A 36 mm loudspeaker hangs in the head of a talking toy and must sound outward, not into the body. Design what holds it. Datum: the body's centre line, z from the table, +y to the back; mm.

- Speaker: rim 36 across and 3 thick, axis along y at x 0, z 112, rim centred on y 48.4. It sounds toward +y. Behind the rim its basket is 31 across. Mass 9 g.
- Frame above: flat underside at z 130, which the rim's top touches, with 2.6 tapping screws at (±24, 45.6). The frame closes the sound path on top: two webs, at x ±5 to ±17.9 and y 48.1 to 49.9, hang from it into the corners over the rim, follow the rim's curve and end at z 118.5.
- Shell behind: inner face a cone about the centre line, radius 57.8 at z 112, narrowing upward by 0.046 per mm. Its grille spans 29 round the speaker's axis.

The speaker must not rattle, also after falls (allow 9 N). Output is 1 W. Quantity: 30,000 a year.

The frame already gives a roof, so the clamp can be a stirrup that is open at the top. The speaker drops into its groove, and two screws draw the rim up against the frame. That needs no glue. With the groove's floor just 36 mm below the tops of the feet, the rim's diameter, the feet land on the frame without any nip on the rim, and a rim 0.2 mm under size has 0.2 mm of play. So the groove has a radius of 18.3 mm, 0.3 mm more than the rim, and on its floor are two pointed crush ribs 0.6 mm high and 1 mm long, 30° to each side of its lowest point. On their tips the rim stands 0.35 mm above the feet. As the screws pull the feet home, the rim flattens the ribs by up to 0.3 mm, and the stirrup gives a little; a rim 0.2 mm under size still stands 0.13 mm above the feet, and is nipped too.

The groove is as wide as the rim, 3 mm at the bottom, and opens slightly upward for draft. Its lips stand 2.1 mm high, overlap the rim by 1.8 mm and leave an opening 32.4 mm across, which clears the 31 mm basket and the 29 mm grille. The wall round the rim is 1.6 mm.

From the front lip a duct with 2 mm walls runs to the shell and follows its cone at 0.15 mm. Sound goes out through the grille instead of round the rim into the body.

Two feet 2 mm thick carry the screws. To flatten both ribs takes 100 N at most: 0.6 mm² each, at the 80 MPa or so that a wedge of ABS withstands. With the 9 N of a fall, each foot bears 55 N. From the screw's head to the wall is only 1.4 mm, so that bends the foot, 5 mm wide there, by about 23 MPa, half of ABS's yield stress. It is moulded in ABS, and since everything opens upward, one core forms groove and duct without a slide. The ribs are pointed at a right angle, which leaves their steeper flank 15° of draft.

The model, in build123d:

```python
"""Speaker clamp. A grooved stirrup with a duct to the grille: the speaker's rim drops into it, and is drawn up against the head frame, which closes the duct."""

import functools
import math
from build123d import *

WALL = 2.0
DRAFT = 1.0
DEEP_DRAFT = 0.6  # long posts, bores and ribs
SHALLOW = 3.0  # faces up to this depth need no draft
LEAD_IN = 0.4
CLEAR_D = 2.9
SEAM_R, SEAM_Z, SEAM_WALL = 62.5, 57.0, 2.2
SHOULDER_R, SHOULDER_Z = 58.4, 138.0
CREST_R, CREST_Z = 47.0, 144.4
CEILING_Z = 141.4
CAP_FLANGE_R = 30.4
CAP_FLANGE_Z = 144.0
CAP_PLAY = 0.3
FRAME_Z = 130.0
SPEAKER_D, SPEAKER_RIM, SPEAKER_Y, CLAMP_WALL = 36.0, 3.0, 48.4, 1.6
SPEAKER_SCREW_X, SPEAKER_SCREW_Y, SPEAKER_LIP, DUCT_GAP = 24.0, 45.6, 1.8, 0.15
RIM_ROOM, CRUSH_H, CRUSH_L = 0.3, 0.6, 1.0  # room round the speaker's rim, and the ribs in it that the rim flattens


def lean(height, angle=DRAFT):
    """What a drafted face gains over that height."""
    return abs(height) * math.tan(math.radians(angle))


SPEAKER_SCREWS = [(s * SPEAKER_SCREW_X, SPEAKER_SCREW_Y) for s in (-1, 1)]
SPEAKER_Z = FRAME_Z - SPEAKER_D / 2
FRAME_TOP = FRAME_Z + WALL
CUT, KEEP, ALONE = Mode.SUBTRACT, Mode.INTERSECT, Mode.PRIVATE


def outline(points, plane=Plane.XY):
    """A closed sketch through (u, v) or (u, v, corner radius)."""
    with BuildSketch() as sketch:
        Polygon(*[p[:2] for p in points], align=None)
        for u, v, r in (p for p in points if len(p) == 3):
            fillet(sketch.vertices().sort_by_distance((u, v, 0))[0], r)
    return plane * sketch.sketch


def turned(points, at=(0, 0), mode=Mode.ADD):
    """Revolves an (r, z) outline about the upright through at."""
    return revolve(outline(points, Plane.XZ.shift_origin((at[0], 0, 0)).offset(-at[1])), Axis((*at, 0), (0, 0, 1)), mode=mode)


def holes(places, d, mouth, floor, lead_in=LEAD_IN):
    """Cored holes with a chamfered mouth. Deep ones have draft, and are d across at the depth SHALLOW."""
    depth, way = abs(floor - mouth), math.copysign(1, floor - mouth)
    slope = lean(1, DEEP_DRAFT) if depth > SHALLOW else 0
    wide, narrow = d / 2 + slope * (SHALLOW - lead_in), d / 2 - slope * (depth - SHALLOW)
    for at in places:
        edge = [(wide + lead_in, mouth), (wide, mouth + way * lead_in)] if lead_in else [(wide, mouth)]
        turned([(0, mouth), *edge, (narrow, floor), (0, floor)], at, CUT)


def block(x0, x1, y0, y1, root, tip, draft=DEEP_DRAFT, mode=Mode.ADD):
    """An upright rib or pocket, of that plan at the height root and narrower toward tip."""
    x0, x1, y0, y1 = *sorted((x0, x1)), *sorted((y0, y1))
    return prism([(x0, y0), (x1, y0), (x1, y1), (x0, y1)], root, tip, draft, mode)


def prism(points, root, tip, draft=DEEP_DRAFT, mode=Mode.ADD):
    return drawn(outline(points), root, tip, draft, mode)


def drawn(plan, root, tip, draft=DEEP_DRAFT, mode=Mode.ADD):
    """Extrudes a plan from the height root to tip, with draft."""
    way = Vector(0, 0, math.copysign(1, tip - root))
    faces = [f if f.normal_at().dot(way) > 0 else -f for f in (Pos(0, 0, root) * plan).faces()]
    return extrude(faces, abs(tip - root), taper=draft, mode=mode)


@functools.cache
def shell_room():
    """The room inside the shell, up to the seat of the cap's flange."""
    recess = CAP_FLANGE_R + CAP_PLAY
    with BuildPart() as form:
        turned([(0, SEAM_Z), (SEAM_R - SEAM_WALL, SEAM_Z), (SHOULDER_R - WALL + 0.2, SHOULDER_Z - 1.2, 1.5), (CREST_R - 0.5, CREST_Z - WALL),
                (recess + 0.1, CEILING_Z), (recess, CAP_FLANGE_Z), (0, CAP_FLANGE_Z)])
    return form.part


def duct_room():
    """The speaker's duct ends so close to the shell."""
    return Pos(0, -DUCT_GAP, 0) * shell_room()


def speaker_u(r, half):
    """An upright U round the speaker's axis, open upward, that is 2 x half thick at the bottom and drafted all round."""
    low, top = SPEAKER_Z - r, FRAME_Z
    grow, rise = lean(top - low, DEEP_DRAFT), lean(top - SPEAKER_Z, DEEP_DRAFT)
    with BuildPart(mode=ALONE) as form:
        with BuildSketch(Plane.XZ.offset(-SPEAKER_Y)):
            with BuildLine():
                ThreePointArc((-r, SPEAKER_Z), (0, low), (r, SPEAKER_Z))
                Polyline((r, SPEAKER_Z), (r + rise, top), (-r - rise, top), (-r, SPEAKER_Z))
            make_face()
        extrude(amount=half + 1, both=True)
        block(-2 * r, 2 * r, SPEAKER_Y - half - grow, SPEAKER_Y + half + grow, top, low - 1, mode=KEEP)
    return form.part


r, reach = SPEAKER_D / 2, SEAM_R - SPEAKER_Y
groove = r + RIM_ROOM
with BuildPart() as clamp:
    add(speaker_u(r + 0.2, reach))
    block(-SPEAKER_D, SPEAKER_D, 0, SPEAKER_Y, SPEAKER_Z - SPEAKER_D, FRAME_TOP, 0, CUT)
    add(duct_room(), mode=KEEP)
    add(speaker_u(groove + CLAMP_WALL, SPEAKER_RIM / 2 + CLAMP_WALL - 0.2))
    for s in (-1, 1):
        prism([(s * r, SPEAKER_Y + 2), (s * r, SPEAKER_SCREW_Y - 3.2), (s * (SPEAKER_SCREW_X + 3.2), SPEAKER_SCREW_Y - 3.2, 2), (s * (SPEAKER_SCREW_X + 3.2), SPEAKER_Y + 0.6, 2)],
              FRAME_Z - WALL, FRAME_Z, 0)
    add(speaker_u(groove, SPEAKER_RIM / 2), mode=CUT)
    add(speaker_u(r - SPEAKER_LIP, reach), mode=CUT)
    # Crush ribs on the groove's floor, 30 degrees to each side of its lowest point: square bars on edge, sunk in the wall
    with BuildSketch(Plane.XZ.offset(-SPEAKER_Y - CRUSH_L / 2)):
        with Locations((0, SPEAKER_Z)):
            with PolarLocations(groove - CRUSH_H + 1, 2, -120, 120):
                Rectangle(math.sqrt(2), math.sqrt(2), 45)
    extrude(amount=CRUSH_L)
    holes(SPEAKER_SCREWS, CLEAR_D, FRAME_Z - WALL, FRAME_Z, 0)

result = clamp.part
```
